The clamping arm of a guitar capo is plated steel and would mark the neck. It needs a soft facing where the neck rests.

- The arm is 9 mm wide. Its long edges are rounded to 0.7 mm, which leaves 7.6 mm of flat across the face. Measured from its hinge axis, its neck-side face is straight to 33 mm. It then curves towards the neck through 31° at a face radius of 18.5 mm, and ends with 7.5 mm of straight.
- The neck's back is oval or D-shaped, 52 to 58 mm wide, and centred about 42 mm from the hinge.
- The load is 60 N, with short peaks of 74 N and an overload of 100 N.
- The facing may start no nearer the hinge than 18 mm, and may not overhang the arm's end or sides. More than 4 mm of thickness would shut out the deepest necks.
- It must stay on the arm for good, in contact with sweat.
- The maker has no moulding plant and needs 50,000 a year.

Chloroprene sheet 3 mm thick gives a soft face and stays inside the 4 mm limit. A plain rectangle, 8 mm wide and about 29 mm long, can be cut from strip on a steel-rule die, so no mould is needed. It is flat when cut and follows the arm's curve when it is glued down.

It starts 20 mm from the hinge, covers 13 mm of the straight, goes right round the curve and runs 6.6 mm up the end. That puts rubber on both sides of the neck's middle at 42 mm, so both oval and fuller backs land on it. It stops 0.9 mm short of the arm's end and 0.5 mm inside each side, which leaves a margin against overhang when it is placed by hand. Its long edges reach 0.2 mm past the flat of the face, but the rounding has dropped only 0.03 mm there, which the glue fills. Set 0.3 mm off centre, the pad would have one edge 0.2 mm clear of the steel, where it could start to peel, so a guide along the arm's side should centre it.

The part in FreeCAD (millimetres):

```python
"""Pad."""

import math

import FreeCAD as App
import Part
from FreeCAD import Vector

JAW_THICK = 3
JAW_STRAIGHT = 33
JAW_RADIUS = 20
JAW_BEND = 31
PAD_THICK, PAD_START, PAD_TAIL = 3, 20, 6.6
PAD_WIDTH = 8


def bend_point(offset, angle):
    """A point on the jaw's bend, offset from its middle towards the guitar's neck."""
    radius = JAW_RADIUS - offset
    a = math.radians(angle)
    return Vector(
        JAW_STRAIGHT + radius * math.sin(a),
        JAW_RADIUS - radius * math.cos(a),
        -PAD_WIDTH / 2,
    )


bottom = JAW_THICK / 2
top = bottom + PAD_THICK

bend = math.radians(JAW_BEND)
tail = Vector(math.cos(bend), math.sin(bend), 0) * PAD_TAIL

bottom_start = Vector(PAD_START, bottom, -PAD_WIDTH / 2)
bottom_bend = bend_point(bottom, 0)
bottom_end = bend_point(bottom, JAW_BEND)
top_start = Vector(PAD_START, top, -PAD_WIDTH / 2)
top_bend = bend_point(top, 0)
top_end = bend_point(top, JAW_BEND)

outline = Part.Wire([
    Part.LineSegment(bottom_start, bottom_bend).toShape(),
    Part.Arc(bottom_bend, bend_point(bottom, JAW_BEND / 2), bottom_end).toShape(),
    Part.LineSegment(bottom_end, bottom_end + tail).toShape(),
    Part.LineSegment(bottom_end + tail, top_end + tail).toShape(),
    Part.LineSegment(top_end + tail, top_end).toShape(),
    Part.Arc(top_end, bend_point(top, JAW_BEND / 2), top_bend).toShape(),
    Part.LineSegment(top_bend, top_start).toShape(),
    Part.LineSegment(top_start, bottom_start).toShape(),
])

result = Part.Face(outline).extrude(Vector(0, 0, PAD_WIDTH))
Part.show(result)
```
